We need 2,000 caps a year to close both ends of a resin-filled motor housing, one shape for front and rear, each carrying a sliding shaft's bushing. Measured from the shaft axis at the housing's end face, the housing is 76 mm wide, reaches 34.5 mm down and 58.5 mm up, and has a 48 mm seat 3 mm deep, M4 threads on a 50 mm square and T-nut slots 12.7 mm either side; the winding starts 3 mm inside, a 27.2 mm liner stands 1 mm out, and a 1.5 mm foam gasket seals the joint. The bushing (26.05 mm, flange 35 x 1 mm) ends 11.8 mm inside and is 25 mm long, its retaining ring takes two M2.5 screws 42.5 mm apart, an M20 x 1.5 gland with a 1.2 mm O-ring sits 42.8 mm up, where the front end takes the resin, and a crash pushes 14 kN inward round the bushing. The housing's corners are cut by 10 mm. Above the seat it opens through a neck 41.2 mm wide into a chamber 52 mm wide, from 31 to 55.9 mm up, with board slots 55.6 mm across at 52.4 mm up; two 11 mm resin channels lie 23.5 mm from the axis, 45 degrees below level. Fin grooves 3.65 mm wide and at least 9.4 mm deep run along both sides every 5.85 mm, the lowest centred 20.2 mm below the axis.

Hollows, ribs and wells in one piece, 2,000 times a year, call for moulding. Glass-filled PBT takes up little water, so the bushing's seat keeps its size. Moulding alone won't hold that seat, so it is bored to 26 mm H7 afterwards, which gives the bushing up to 0.05 mm of press.

The cap is 11 mm thick, with a 3 mm plate and dry pockets that keep the walls even. Four ribs reach 2.5 mm into the housing's seat with 0.12 mm play and centre the hub. Its 27.4 mm socket leaves the liner 0.1 mm all round for resin.

A 1 mm rebate squeezes the gasket by a third, and a 0.95 mm seat squeezes the O-ring by a fifth. Screw heads sit in 10 mm wells on 2.5 mm floors, which the gasket's rebate thins to 1.5 mm under part of each head. Notches in the foot let the T-nuts in.

Each well drains into a fin groove. Level with their screws, the two lower drains would end 0.5 mm short of the lowest groove, on solid metal, and with that end up their wells would hold water. So both sit 2 mm higher, 23 mm below the axis, and open 1.5 mm into the groove.

If the hub alone passed the crash on to the resin behind it, its end ring would see 14,000 / 206 = 68 MPa. That needs a test.

CAD program (CadQuery, mm):

```python
"""End cap."""

import math
import cadquery as cq

AXIS_H = 34.5  # shaft axis above the base
PORT_UP = 42.8  # cable and filling ports above the shaft axis
DRAFT = 1.0
LEAD_IN = 0.5
EDGE_BREAK = 0.3
BODY_L, BODY_W, BODY_H, BODY_CHAMFER = 156, 76, 93, 10
NECK_W = 41.2
NECK_TOP = 31
CHAMBER_W = 52
ROOF_T = 2.6
CHANNEL_D, CHANNEL_AT = 11, 23.5  # resin channels beside the bore
PILOT_D = 48
SCREW_SQUARE = 50
CAP_T = 11
CAP_ROWS = [  # depth; half widths below and above the step; heights of crown, shoulder, knee and base; crease x and height; foot x; bulge of the corners
    (0, 38, 38, 93, 83, 10, 0.3, 28, 93, 28, 0),
    (2.5, 36.5, 36, 92.7, 82.9, 9.6, 0.4, 28.2, 92.5, 27.6, 0.3),
    (5, 35.1, 33.9, 92.2, 82.7, 9.1, 0.5, 28.5, 91.3, 27.2, 0.6),
    (7.5, 33.6, 31.9, 91.5, 82.3, 8.5, 0.6, 28.6, 89.3, 26.8, 1),
    (9.5, 32.4, 30.2, 90.8, 81.5, 8, 0.8, 28.5, 86.7, 26.4, 1.3),
    (10.6, 31.7, 29.3, 90.2, 80.3, 7.6, 1.1, 28.1, 84.4, 26, 1.4),
    (CAP_T, 31.1, 28.5, 89.7, 79.5, 7.4, 1.6, 27.6, 82.8, 25.6, 1.4),
]
CAP_STEP = (61.5, 67.5)  # heights between which the side steps in
NOTCH = [(6.2, -1), (4.4, 3.6), (9.6, 9.3), (16.6, 9.3), (22.4, 3.2), (21.2, -1)]  # way in for the T-nuts: x, height
NOTCH_R = 3.5
WELL_D = 10  # screw wells
WELL_FLOOR, WELL_HOLE_D, DRAIN_D, DRAIN_AT, DRAIN_H = 2.5, 4.5, 5, 6, 4.5  # each well drains into one of the housing's fin grooves
DRAIN_UP = 2  # the lower drains sit so far above their screws; level with them they would miss the lowest groove by 0.5 mm
CAP_PLATE, CAP_WALL, CAP_RIB = 3, 2.7, 2
RIB_ANGLES, PILOT_PLAY = (25, 155, 205, 335), 0.12
PORT_D = 20
PORT_SEAT_D = 23
PORT_SEAT_L, PORT_BOSS_FROM = 0.95, 4  # the seat squeezes the gland's O-ring by a fifth
GATE_W, GATE_H, GATE_L, GATE_PROUD = 4, 2.4, 2, 0.1  # the gate's stub on the crown
HUB_BORE, SEAT_H = 26, 1.2  # bored H7 for the bushing
SOCKET_D, SOCKET_L = 27.4, 4  # the hub's socket for the liner
INSERT_D = 3.5
INSERT_HOLE_L = 9
GASKET_W = 3.2
GASKET_SEAT = 1
GASKET_ROOM = 0.3
GASKET_EARS_UP = 49  # above this it runs out to the housing's corners
FLANGE_D = 35
RING_SCREW_SPAN = 42.5
PHASES, COILS, POLE_PITCH = 4, 24, 25
COIL_W = 5.75
SPACER_T = 0.25
STACK_PLAY = 0.5  # at each end of the coil stack and the liner
COIL_PITCH = POLE_PITCH / PHASES
STACK_L = (COILS - 1) * COIL_PITCH + COIL_W + 2 * SPACER_T
ROOF_UP = BODY_H - AXIS_H - ROOF_T
PILOT_L = (BODY_L - STACK_L) / 2 - STACK_PLAY
SCREW_PLACES = [(x * SCREW_SQUARE / 2, y * SCREW_SQUARE / 2) for x in (-1, 1) for y in (-1, 1)]
RING_SCREW_PLACES = [(0, y * RING_SCREW_SPAN / 2) for y in (-1, 1)]
CHANNEL_PLACES = [(x * CHANNEL_AT * math.sqrt(0.5), -CHANNEL_AT * math.sqrt(0.5)) for x in (-1, 1)]


def row(count, pitch):
    return [(k - (count - 1) / 2) * pitch for k in range(count)]


def lean(length):
    """What a moulded face gains by its draft."""
    return length * math.tan(math.radians(DRAFT))


def turned(*outline):
    """A half section from (radius, z) corners, revolved about z."""
    return cq.Workplane("XZ").polyline(outline).close().revolve(360, (0, 0, 0), (0, 1, 0))


def symmetric(*right):
    """A closed outline from the corners of its right half."""
    outline = [*right, *[(-x, y) for x, y in reversed(right)]]
    return outline + outline[:1]


def half_space(origin, x_dir, normal):
    """A block that fills the side of a plane its normal points to."""
    return cq.Workplane(cq.Plane(origin, x_dir, normal)).box(200, 200, 200, centered=(True, True, False))


def cap_outline(depth, low, high, crown, shoulder, knee, base, crease_x, crease, foot_x, bulge):
    """The cap's outline at one depth: base, cut corner, side, step, side, cut corner and crowned top."""
    def at(x, height):
        return cq.Vector(x, height - AXIS_H, depth)

    def corner(a, b, swell):
        middle = (a + b) * 0.5 + (b - a).cross(cq.Vector(0, 0, 1)).normalized() * swell
        return cq.Edge.makeSpline([a, middle, b], parameters=[0, 1, 2])

    right = [
        corner(at(foot_x, base), at(low, knee), bulge),
        cq.Edge.makeLine(at(low, knee), at(low, CAP_STEP[0])),
        cq.Edge.makeBezier([at(low, CAP_STEP[0]), at(low, sum(CAP_STEP) / 2), at(high, sum(CAP_STEP) / 2), at(high, CAP_STEP[1])]),
        cq.Edge.makeLine(at(high, CAP_STEP[1]), at(high, shoulder)),
        corner(at(high, shoulder), at(crease_x, crease), bulge / 6),
    ]
    top = cq.Edge.makeSpline([at(crease_x * u, crown - (crown - crease) * u**4) for u in row(9, -0.25)], parameters=list(range(9)))
    return cq.Wire.assembleEdges([cq.Edge.makeLine(at(-foot_x, base), at(foot_x, base)), *right, top, *[edge.mirror("YZ") for edge in reversed(right)]])


def cap_skin():
    """The cap's outer body, with the seat for the bushing's flange and the gate's stub."""
    body = cq.Solid.makeLoft([cap_outline(*sizes) for sizes in CAP_ROWS])
    flange = cq.Workplane("XY", origin=(0, 0, CAP_T - 1)).circle(FLANGE_D / 2).extrude(SEAT_H + 1)
    gate = (
        cq.Workplane("XY")
        .box(GATE_W, GATE_L, GATE_H, centered=(True, False, False))
        .translate((0, BODY_H - AXIS_H + GATE_PROUD - GATE_L, 0))
    )
    return cq.Workplane(obj=body).union(flange).union(gate)


def cap_webs():
    """Hub and ribs. They reach into the housing and centre the cap in its seat; the hub carries the bushing and the liner."""
    top = CAP_T - CAP_PLATE
    length = top + 0.5 + PILOT_L
    plan = cq.Workplane("XY", origin=(0, 0, top + 0.5))
    pilot = plan.circle(PILOT_D / 2 - PILOT_PLAY + lean(top + 0.5)).extrude(-length, taper=DRAFT)
    rib = (
        plan.center(PILOT_D / 2, 0)
        .rect(PILOT_D, CAP_RIB + 2 * lean(top))
        .extrude(-length, taper=DRAFT)
        .intersect(pilot)
    )
    webs = plan.circle(SOCKET_D / 2 + CAP_WALL + lean(top)).extrude(-length, taper=DRAFT)
    for angle in RIB_ANGLES:
        webs = webs.union(rib.rotate((0, 0, 0), (0, 0, 1), angle))
    return webs.cut(turned((PILOT_D / 2 - 1.5 * LEAD_IN, -PILOT_L), (PILOT_D / 2, -PILOT_L), (PILOT_D / 2, 1.5 * LEAD_IN - PILOT_L)))


def cap_mouth():
    """The outline of the cap's hollow, just inside the housing's opening."""
    well = SCREW_SQUARE / 2 + WELL_D / 2 + CAP_WALL
    neck = SCREW_SQUARE - well
    return (
        cq.Sketch()
        .polygon(symmetric((neck, 0), (neck, well - 3), (neck + 3, well), (CHAMBER_W / 2, well), (CHAMBER_W / 2, ROOF_UP - EDGE_BREAK)))
        .circle(PILOT_D / 2 - EDGE_BREAK)
        .push(CHANNEL_PLACES)
        .circle(CHANNEL_D / 2 - EDGE_BREAK)
        .reset()
        .clean()
    )


def cap_room():
    """The hollow that faces the housing's cavity and fills with resin."""
    deep = CAP_T - CAP_PLATE
    plan = cq.Workplane("XY", origin=(0, 0, deep))
    bosses = plan.pushPoints(RING_SCREW_PLACES).circle(INSERT_D + lean(deep)).extrude(-deep - 1, taper=DRAFT)
    bridge = plan.rect(CAP_RIB + 2 * lean(deep), RING_SCREW_SPAN).extrude(-deep - 1, taper=DRAFT)
    port_boss = cq.Solid.makeCone(PORT_D / 2 + CAP_WALL, PORT_D / 2 + CAP_WALL + lean(deep), deep, cq.Vector(0, PORT_UP, PORT_BOSS_FROM))
    return (
        cq.Workplane("XY")
        .placeSketch(cap_mouth())
        .extrude(deep, taper=DRAFT)
        .intersect(half_space((0, ROOF_UP - EDGE_BREAK, 2), (1, 0, 0), (0, -1, -0.6)))
        .cut(cq.Workplane(obj=port_boss))
        .cut(bosses.union(bridge))
        .cut(cap_webs())
    )


def cap_pockets():
    """Dry hollows that keep the walls even, behind both flanks, above the upper wells and in the foot; and the wells' drains."""
    deep, inner = CAP_T - CAP_PLATE, PILOT_D / 2 + GASKET_W
    outer, well = BODY_W / 2 - CAP_WALL - 0.4, SCREW_SQUARE / 2 - WELL_D / 2 - CAP_WALL
    flank = (
        cq.Workplane("XY")
        .moveTo(math.sqrt(inner**2 - well**2), well)
        .threePointArc((inner, 0), (math.sqrt(inner**2 - (well - 4) ** 2), 4 - well))
        .lineTo(inner, -well)
        .lineTo(outer, -well)
        .lineTo(outer, well)
        .close()
        .extrude(deep, taper=DRAFT)
        .intersect(half_space((outer + 0.2, 0, 0), (0, 1, 0), (-1, 0, -0.6)))
    )
    side = CHAMBER_W / 2 + GASKET_W - EDGE_BREAK
    upper = (
        cq.Workplane("XY")
        .center((side + outer) / 2, (NECK_TOP + GASKET_EARS_UP) / 2)
        .rect(outer - side, GASKET_EARS_UP - NECK_TOP)
        .extrude(deep - 3, taper=DRAFT)
        .intersect(half_space((outer - 0.3, 0, 0), (0, 1, 0), (-1, 0, -0.8)))
    )
    drains = (
        cq.Workplane("XY")
        .pushPoints([(x + DRAIN_AT, y if y > 0 else y + DRAIN_UP) for x, y in SCREW_PLACES if x > 0])
        .circle(DRAIN_D / 2)
        .extrude(DRAIN_H, taper=DRAFT)
    )
    foot = (
        cq.Workplane("XY")
        .center(0, (CAP_WALL - AXIS_H - inner) / 2)
        .rect(5, AXIS_H - CAP_WALL - inner)
        .extrude(deep, taper=DRAFT)
    )
    return flank.union(upper).union(drains).mirror("YZ", union=True).union(foot)


def cap_openings():
    """All that opens to the outer face: notches, screw wells, insert holes and the port."""
    deep = CAP_T - WELL_FLOOR
    face = cq.Workplane("XY", origin=(0, 0, CAP_T))
    notch = (
        cq.Sketch()
        .polygon([(x, height - AXIS_H) for x, height in NOTCH + NOTCH[:1]])
        .vertices("not <Y")
        .fillet(NOTCH_R)
        .reset()
    )
    return (
        face.placeSketch(notch)
        .extrude(-CAP_T - 1, taper=DRAFT)
        .mirror("YZ", union=True)
        .union(face.pushPoints(SCREW_PLACES).circle(WELL_D / 2).extrude(-deep, taper=DRAFT))
        .union(face.pushPoints(SCREW_PLACES).circle(WELL_HOLE_D / 2).extrude(-CAP_T))
        .union(face.pushPoints(RING_SCREW_PLACES).circle(INSERT_D / 2).extrude(-INSERT_HOLE_L))
        .union(face.center(0, PORT_UP).circle(PORT_SEAT_D / 2).extrude(-PORT_SEAT_L))
        .union(face.center(0, PORT_UP).circle(PORT_D / 2).extrude(PORT_BOSS_FROM - CAP_T))
    )


def cap_bore():
    """The liner's socket and the bushing's seat, each with its lead-in."""
    socket, floor, top = SOCKET_D / 2, SOCKET_L - PILOT_L, CAP_T + SEAT_H
    return turned(
        (0, -PILOT_L),
        (socket + LEAD_IN, -PILOT_L),
        (socket + lean(SOCKET_L), LEAD_IN - PILOT_L),
        (socket, floor),
        (HUB_BORE / 2, floor),
        (HUB_BORE / 2, top - LEAD_IN),
        (HUB_BORE / 2 + LEAD_IN, top),
        (0, top),
    )


def gasket_outline(room=0):
    """The gasket's outer edge, or with room its rebate's: round the bore, the channels, the neck and the chamber, and out to the upper corners."""
    band = GASKET_W - EDGE_BREAK + room
    neck, side, top = NECK_W / 2 + band, CHAMBER_W / 2 + band, ROOF_UP + band
    corner = BODY_W / 2 - BODY_CHAMFER + BODY_H - AXIS_H + 2 * room  # x + y along the housing's chamfer
    return (
        cq.Sketch()
        .polygon(symmetric(
            (neck, 0), (neck, NECK_TOP - band), (side, NECK_TOP - band), (side, GASKET_EARS_UP - room), (corner - GASKET_EARS_UP - 2, GASKET_EARS_UP - room),
            (corner - GASKET_EARS_UP - 2, GASKET_EARS_UP + 2), (corner - top, top),
        ))
        .circle(PILOT_D / 2 + GASKET_W + room)
        .push(CHANNEL_PLACES)
        .circle(CHANNEL_D / 2 + band)
        .reset()
        .clean()
    )


def cap_rebate():
    """The gasket's seat. Outside it the cap stands hard on the housing."""
    bore = cq.Workplane("XY").placeSketch(gasket_bore()).extrude(GASKET_SEAT)
    return cq.Workplane("XY").placeSketch(gasket_outline(GASKET_ROOM)).extrude(GASKET_SEAT).cut(bore)


def gasket_bore():
    """The gasket's inner edge: it slips over the cap's ribs."""
    return cap_mouth().circle(PILOT_D / 2).clean()


result = (
    cap_skin()
    .union(cap_webs())
    .cut(cap_room())
    .cut(cap_pockets())
    .cut(cap_rebate())
    .cut(cap_openings())
    .cut(cap_bore())
)
```
